At the front of a spraying drone, a forward radar and a plastic nose shell need one common mounting on the frame's front beam. 200 a year.

Positions are to each side of the centre plane, then up from the beam's lower edge, in mm:
- Beam: flat upright face, 66 high, with M4 threads at ±76, 33 up.
- Cable holes in that face, 16 across, at ±30, 20 up; they must stay open.
- Radar: 260 g, held by two M4 screws from the front at ±46, 45 up.
- Shell: held by six M4 screws from the front at ±124, 58 up; ±58, 134 up; ±60, 22 down. Radar and shell seat in one plane.
- Room inside the shell: 140 to each side at 58 up, 74 at 140 up, and 35 below the datum.
- Load: under 1 kg in all, at 2 g. Damp and dust.

Six of the ten fixing points lie above, below or beside the screws in the beam, yet all seat in one plane. A flat plate does that without a bend: laser-cut 5052-H32, 266 wide and 172 high.

It is 6 mm thick so that the M4 threads can be tapped straight into it, 1.5 diameters deep, with no nuts to hold behind the shell. The two holes for the beam's screws are 4.5 mm clear.

The outline runs out to the side points and draws in above and below them, which keeps it inside the shell. Of two windows, 88 × 48 each, the lower one leaves both cable holes open; the upper one saves weight. The windows' corners have a radius of 8.

CAD program (build123d, mm):

```python
"""Sensor plate. y points up, and the beam's lower edge is at y = 602; the face at z = 0 lies on the beam."""

from build123d import *

CLEAR = {3: 3.4, 4: 4.5, 5: 5.5, 6: 6.6, 8: 9}  # ISO 273 clearance holes
NOSE_SCREWS = [(s * x, z) for s in (-1, 1) for x, z in ((124, 660), (58, 736), (60, 580))]
PLATE_T, PLATE_SCREWS, RADAR_SCREWS = 6, [(-76, 635), (76, 635)], [(-46, 647), (46, 647)]
DOWN = (Align.CENTER, Align.CENTER, Align.MAX)
Z = Vector(0, 0, 1)


def at(point, out=Z, x=None):
    """A place whose z points out of a face."""
    return Location(Plane(origin=point, z_dir=out, x_dir=x) if x else Plane(origin=point, z_dir=out))


def on(points, z, out=Z):
    return [at((x, y, z), out) for x, y in points]


def outline(corners):
    """A sketch through corners (x, y) or (x, y, radius)."""
    if sum(a[0] * b[1] - b[0] * a[1] for a, b in zip(corners, [*corners[1:], corners[0]])) < 0:
        corners = corners[::-1]
    with BuildSketch() as flat:
        Polygon(*[c[:2] for c in corners], align=None)
        for x, y, r in (c for c in corners if len(c) > 2 and c[2]):
            fillet(flat.vertices().sort_by_distance((x, y, 0))[0], r)
    return flat.sketch


def mirrored(half):
    """Corners of the right half, and their images on the left."""
    return [*half, *[(-c[0], *c[1:]) for c in reversed(half) if c[0]]]


def slab(corners, low, high, plane=Plane.XY, mode=Mode.ADD):
    extrude(plane.offset(low) * outline(corners), high - low, dir=plane.z_dir, mode=mode)


def oblong(x0, x1, y0, y1, r=0):
    return [(x0, y0, r), (x1, y0, r), (x1, y1, r), (x0, y1, r)]


def block(x0, x1, y0, y1, z0, z1, r=0, plane=Plane.XY, mode=Mode.ADD):
    slab(oblong(x0, x1, y0, y1, r), min(z0, z1), max(z0, z1), plane, mode)


def drill(places, d, depth, lead=0):
    with Locations(*places):
        Cylinder(d / 2, depth, align=DOWN, mode=Mode.SUBTRACT)
        if lead:
            Cone(d / 2, d / 2 + lead, lead, align=DOWN, mode=Mode.SUBTRACT)


with BuildPart() as plate:
    slab(mirrored([(70, 572, 6), (86, 640, 10), (133, 651, 6), (133, 669, 6), (86, 682, 10), (66, 744, 6)]), 0, PLATE_T)
    block(-44, 44, 682, 730, 0, PLATE_T, 8, mode=Mode.SUBTRACT)
    block(-44, 44, 584, 632, 0, PLATE_T, 8, mode=Mode.SUBTRACT)
    drill(on([*NOSE_SCREWS, *RADAR_SCREWS], PLATE_T), 4, PLATE_T)
    drill(on(PLATE_SCREWS, PLATE_T), CLEAR[4], PLATE_T)

result = plate.part
```
